- Left half of the front frame of a 7 kg underwater vehicle: grips the hull, stands on a skid, carries a pump and half the vertical motor. Two a year; printer bed 300 mm square.
- Datum: hull axis and frame front; mm out, up, aft.
- Hull: 111.3 groove, 30.6 long. A 4 mm wide key stands 2.5 proud at the bottom.
- Right half: across the centre plane, drawn up by M6 rods 78 above and below, 15 aft.
- Skid: pipe 60.3, centre 152 out, 166 down; strap 3.6 x 1.2.
- Pump cradle: two M3 screws, 143 out, ±5.5 up, from 30 aft. Pump strap round the arm at 181 out.
- Motor jaw: two M4 screws, 34 and 44 out, 96 down, from 30 aft.
- Lamps, 52 x 9: on the front at radius 106, level, and 114, 47.5° down; wires run aft along the hull.
- Loads: 59 N up at the skid (hand leaning midway between the frames); 70 N at 190 out when lifted.

One PETG print joins clamp, arm and leg without a tool. Everything shares the flat back face, so it prints lying on its back, 190 by about 240 mm, and arm and leg bend along the layers.

The arm is 30 mm deep and tapers from 28 to 25 mm. An 8 mm web braces it out to 100 mm; there the lift gives 70 × 90 / (30 × 26.4² / 6) = 1.8 MPa. The leg narrows from 34 to 23 mm and ends in a saddle on the pipe, with a tunnel for the strap.

The split face stands 0.5 mm off centre, so the rods grip the hull before the halves meet. The key's notch has the same room, so it takes none of the clamping. Rod holes have teardrop roofs, because they print lying down.

A 24 mm thick cheek takes the motor's inserts. Notches at the hull pass the lamp wires, and a shallow seat keeps the slanting pump strap from sliding. A fine groove crosses the arm's front.

The model, in CadQuery:

```python
"""Front frame left."""

import math
import cadquery as cq

SEAT_D = 111.3
FRAME_KEY_W = 4
FRAME_KEY_SUNK = 1.5
PIPE_D = 60.3
LEG_ANGLE, LEG_REACH = 47.5, 225  # below level; from the hull's axis to the skid's
FRAME_T = 30
RING_D, CLAMP_GAP = 130, 1  # at the splits of both frames: a bore 0.2 over size takes 0.3 of it
LUG_W, LUG_TOP = 14, 87
ROD_Z = 78
TEARDROP_REACH, TEARDROP_FLAT = 4, 1.4  # the roof of a bolt hole that is printed lying
ARM_REACH, ARM_ROOT_W, ARM_TIP_W = 190, 28, 25
ARM_SEAM_X, ARM_SEAM = -141, (0.6, 0.5)  # across the left arm
LEG_ROOT, LEG_ROOT_W, LEG_TIP_W = 55, 34, 23
SADDLE_EDGE_R = 1  # the nozzle lays no sharp point
LEG_TIP = LEG_REACH - math.sqrt(PIPE_D ** 2 - LEG_TIP_W ** 2) / 2
WEB_W, WEB_H, WEB_CORNER = 100, 70, 25
WEB_T = 8
CHEEK_IN, CHEEK_OUT, CHEEK_DROP, CHEEK_NOTCH = 20, 67, 102, (35, 74)
CHEEK_T = 24
TIE_RISE, TIE_SLOT = 38, (2.4, 5)  # the tunnel through each leg, from the skid's axis
FRONT_TIE_Y = 23
LEAD_R = 59
LEAD_WAY = 5
EDGE = 0.5
PUMP_X = 143
CRADLE_PITCH = 11
NOSE_L = 27.5
COLLAR_L = 11
CARTRIDGE_L = 54.5
HEAVE_NOSE = -142.5
JAW_H = CARTRIDGE_L - NOSE_L - COLLAR_L
JAW_Z = HEAVE_NOSE + CARTRIDGE_L - JAW_H / 2
JAW_SCREWS = (34, 44)
ARM_TIE_X = 181
TIE_SEAT_W, TIE_SEAT_DEPTH = 4.6, 1.25  # keeps the slanting tie from sliding along the arm
CLEAR = {3: 3.4, 3.5: 4, 4: 4.5, 6: 6.6}
INSERT_HOLE = {3: (4, 7.5), 4: (5, 8.5)}


def polar(r, angle):
    return r * math.cos(math.radians(angle)), r * math.sin(math.radians(angle))


def across(y):
    """The plane across the hull at y, seen from the front."""
    return cq.Workplane("XZ", origin=(0, y, 0))


def taper(x0, w0, x1, w1):
    """Corners of a bar along x that narrows from w0 to w1."""
    return [(x0, -w0 / 2), (x1, -w1 / 2), (x1, w1 / 2), (x0, w0 / 2)]


def clamp_body(ring_d, leg_root_w, depth):
    """A full disc with a lug above and below, and the leg that ends in a saddle on the skid."""
    leg = (
        across(depth)
        .moveTo(LEG_ROOT, -leg_root_w / 2)
        .lineTo(LEG_TIP, -LEG_TIP_W / 2)
        .threePointArc((LEG_REACH - PIPE_D / 2, 0), (LEG_TIP, LEG_TIP_W / 2))
        .lineTo(LEG_ROOT, leg_root_w / 2)
        .close()
        .extrude(depth)
        .edges("|Y").edges(">X").fillet(SADDLE_EDGE_R)
        .rotate((0, 0, 0), (0, 1, 0), LEG_ANGLE)
    )
    return (
        across(depth).circle(ring_d / 2).extrude(depth)
        .union(across(depth).rect(2 * LUG_W, 2 * LUG_TOP).extrude(depth))
        .union(leg)
    )


def clamp_cuts(depth, tie_y):
    """The hull's seat with its lead-ins, the lamp wires' notches, the split, the key's notch, the bolt holes and the tunnel for the skid's tie."""
    seat_r = SEAT_D / 2
    cuts = (
        cq.Workplane("XY")
        .polyline([(0, 0), (seat_r + EDGE, 0), (seat_r, EDGE), (seat_r, depth - EDGE), (seat_r + EDGE, depth), (0, depth)])
        .close()
        .revolve(360, (0, 0, 0), (0, 1, 0))
    )
    for angle in (0, -LEG_ANGLE):
        cuts = cuts.union(
            across(depth).center(*polar(LEAD_R - LEAD_WAY, angle)).slot2D(3 * LEAD_WAY, LEAD_WAY, angle).extrude(depth)
        )
    cuts = cuts.union(
        cq.Workplane("XY")
        .box(RING_D, depth, 3 * LUG_TOP, centered=(True, False, True))
        .translate(((CLAMP_GAP - RING_D) / 2, 0, 0))
    )
    # The notch leaves the key as much room as the split has, so that it takes none of the clamp's draw
    notch_h = seat_r + FRAME_KEY_W - FRAME_KEY_SUNK + EDGE
    cuts = cuts.union(
        cq.Workplane("XY")
        .box(FRAME_KEY_W + CLAMP_GAP, depth, notch_h, centered=(True, False, False))
        .translate((0, 0, -notch_h))
    )
    # teardrop holes; the lower one runs on through the leg, for the rod
    for z in (-ROD_Z, ROD_Z):
        cuts = cuts.union(
            cq.Workplane("YZ", origin=(0, depth / 2, z))
            .moveTo(*polar(CLEAR[6] / 2, 135))
            .lineTo(-TEARDROP_REACH, TEARDROP_FLAT / 2)
            .lineTo(-TEARDROP_REACH, -TEARDROP_FLAT / 2)
            .lineTo(*polar(CLEAR[6] / 2, 225))
            .threePointArc((CLEAR[6] / 2, 0), polar(CLEAR[6] / 2, 135))
            .close()
            .extrude(ARM_REACH)
        )
    tunnel = (
        cq.Workplane("XY")
        .box(*TIE_SLOT, 2 * LEG_TIP_W)
        .translate((LEG_REACH - TIE_RISE - TIE_SLOT[0] / 2, tie_y, 0))
        .rotate((0, 0, 0), (0, 1, 0), LEG_ANGLE)
    )
    return cuts.union(tunnel)


def make_front_frame_right():
    notch_x, notch_z = CHEEK_NOTCH
    arm = across(FRAME_T).polyline(taper(0, ARM_ROOT_W, ARM_REACH, ARM_TIP_W)).close().extrude(FRAME_T)
    # the web that braces lug, arm and leg
    web = (
        across(FRAME_T)
        .polyline([(0, -notch_z), (WEB_W - WEB_CORNER + WEB_H - notch_z, -notch_z), (WEB_W, WEB_CORNER - WEB_H), (WEB_W, WEB_H - WEB_CORNER),
                   (WEB_W - WEB_CORNER, WEB_H), (0, WEB_H)])
        .close()
        .extrude(WEB_T)
    )
    # the cheek that carries the heave motor
    cheek = (
        across(FRAME_T)
        .polyline([(CHEEK_IN, -CHEEK_DROP), (CHEEK_OUT, -CHEEK_DROP), (CHEEK_OUT, -notch_z), (notch_x, -notch_x), (notch_x, -notch_z), (CHEEK_IN, -notch_z)])
        .close()
        .extrude(CHEEK_T)
    )
    frame = (
        clamp_body(RING_D, LEG_ROOT_W, FRAME_T)
        .union(arm)
        .union(web)
        .union(cheek)
        .cut(clamp_cuts(FRAME_T, FRONT_TIE_Y))
        .cut(cq.Workplane("XY").box(TIE_SEAT_W, 2 * TIE_SEAT_DEPTH, ARM_ROOT_W).translate((ARM_TIE_X, 0, 0)))
    )
    for size, spots in ((3, [(PUMP_X, z) for z in (-CRADLE_PITCH / 2, CRADLE_PITCH / 2)]), (4, [(x, JAW_Z) for x in JAW_SCREWS])):
        hole_d, hole_depth = INSERT_HOLE[size]
        frame = frame.cut(across(FRAME_T).pushPoints(spots).circle(hole_d / 2).extrude(hole_depth))
    return frame


seam = (
    cq.Workplane("XY")
    .box(*ARM_SEAM, ARM_ROOT_W, centered=(True, False, True))
    .translate((ARM_SEAM_X, 0, 0))
)

result = make_front_frame_right().mirror("YZ").cut(seam)
```
